A breaker's close button may act only when the mechanism is ready. A link hanging from a lever makes the connection: let down, it passes the push to a peg that frees the springs; lifted, it is out of reach. Places are (back, up) in mm from the link's pivot, when let down.
- Pivot: a 5.9 mm shoulder on the lever, which lifts it 7.4 mm.
- Peg: 5 mm across, at (6.5, -16.5). It must be pushed back 4 mm. As the parts move, it travels 10 mm down along the link.
- Button stem: about 6 mm across, axis 22.5 below the pivot, tip at -5.4. It moves back 5.2 mm, with a 45 N push.
- If the button is still held when the lever drops, the link must come to rest on the stem and not fire the springs.
- A pin sweeps past on a 48 mm radius about (19, 8.5); stay inside it.
- 1,500 a year, for 10,000 operations.

One flat plate does both jobs, because its height decides whether the stem meets it. Let down, its square nose stands 0.3 mm behind the stem's tip. Lifted 7.4 mm, the nose clears the top of the stem by about 2 mm, and the button moves freely underneath. The nose's underside is flat, so a link let down on a held stem simply sits there, and the breaker can't close again by itself.

The peg runs in a slot 5.3 mm wide, whose round ends are centred 15.5 and 30.5 mm below the pivot. That covers the peg's 10 mm of travel with room at both ends. The slot's lower end has a 6 mm outside radius and passes 1 mm inside the sweeping pin; a longer slot would soon hit it.

The push is only 45 N, so 4 mm S235 is ample. The laser cuts outline and slot, the 6.1 mm pivot hole is drilled, and the link is zinc-plated.

The part in FreeCAD (millimetres):

```python
"""Close link. Hangs from the ready lever with its slot on the prop's peg. Let down, its nose faces the close button's stem; lifted, the stem passes under it.
Let down on a stem that is still pressed, it only rests there, so the breaker can't pump."""

import FreeCAD as App
import Part
from FreeCAD import Vector
from math import acos, atan2, cos, degrees, radians, sin, tan


def polar(centre, radius, angle):
    return Vector(centre[0] + radius * cos(radians(angle)), centre[1] + radius * sin(radians(angle)), 0)


def heading(a, b):
    return degrees(atan2(b[1] - a[1], b[0] - a[0]))


def seen_from(origin, point):
    return (point[0] - origin[0], point[1] - origin[1])


HATCHET = (4, 213)
HATCHET_RIM = 38
HATCHET_TIP = 118
TRIP_SHAFT = polar(HATCHET, HATCHET_RIM, HATCHET_TIP)
TRIP_TURN = 18
PADDLE_L = 16.5
PADDLE_END = polar(TRIP_SHAFT, PADDLE_L, -90 - TRIP_TURN / 2)  # latched
STEM_TIP = PADDLE_END[0] - 4
PROP_DOWEL = 5
PROP_PEG = (-8.5, 188)
READY_T = 4
CLOSE_LINK_SET = (STEM_TIP + 5.4, 204.5)
CLOSE_SLOT = seen_from(CLOSE_LINK_SET, PROP_PEG)
CLOSE_Z = 182


def arc(centre, radius, start, end):
    return Part.Arc(*[polar(centre, radius, angle) for angle in (start, (start + end) / 2, end)]).toShape()


def plate(thickness, *edges):
    return Part.Face(Part.Wire(edges)).extrude(Vector(0, 0, thickness))


(slot, peg), nose, level = CLOSE_SLOT, STEM_TIP + 0.3 - CLOSE_LINK_SET[0], CLOSE_Z - CLOSE_LINK_SET[1]

# The eyes' centres, and the common tangents of the upper two
eye, top, bottom = Vector(0, 0, 0), Vector(slot, peg + 1, 0), Vector(slot, peg - 14, 0)
way, spread = heading(eye, top), degrees(acos((6.5 - 6) / eye.distanceToPoint(top)))
left, right = way - spread, way + spread
shoulder = polar(eye, 6.5, left)
nose_top = shoulder.y + (nose - shoulder.x) * tan(radians(left + 90))

body = plate(
    READY_T,
    arc(eye, 6.5, right, left + 360),
    Part.makePolygon([shoulder, Vector(nose, nose_top, 0), Vector(nose, level - 1, 0)]),
    arc((nose + 1, level - 1), 1, 180, 270),
    Part.makePolygon([Vector(nose + 1, level - 2, 0), Vector(slot - 6, level - 2, 0), Vector(slot - 6, peg - 14, 0)]),
    arc(bottom, 6, 180, 360),
    Part.makeLine(Vector(slot + 6, peg - 14, 0), Vector(slot + 6, peg + 1, 0)),
    arc(top, 6, 0, right),
    Part.makeLine(polar(top, 6, right), polar(eye, 6.5, right)),
)

r = PROP_DOWEL / 2 + 0.15
peg_slot = plate(
    READY_T,
    arc(top, r, 0, 180),
    Part.makeLine(polar(top, r, 180), polar(bottom, r, 180)),
    arc(bottom, r, 180, 360),
    Part.makeLine(polar(bottom, r, 0), polar(top, r, 0)),
)

result = body.cut(Part.makeCylinder(6.1 / 2, READY_T)).cut(peg_slot)
Part.show(result)
```
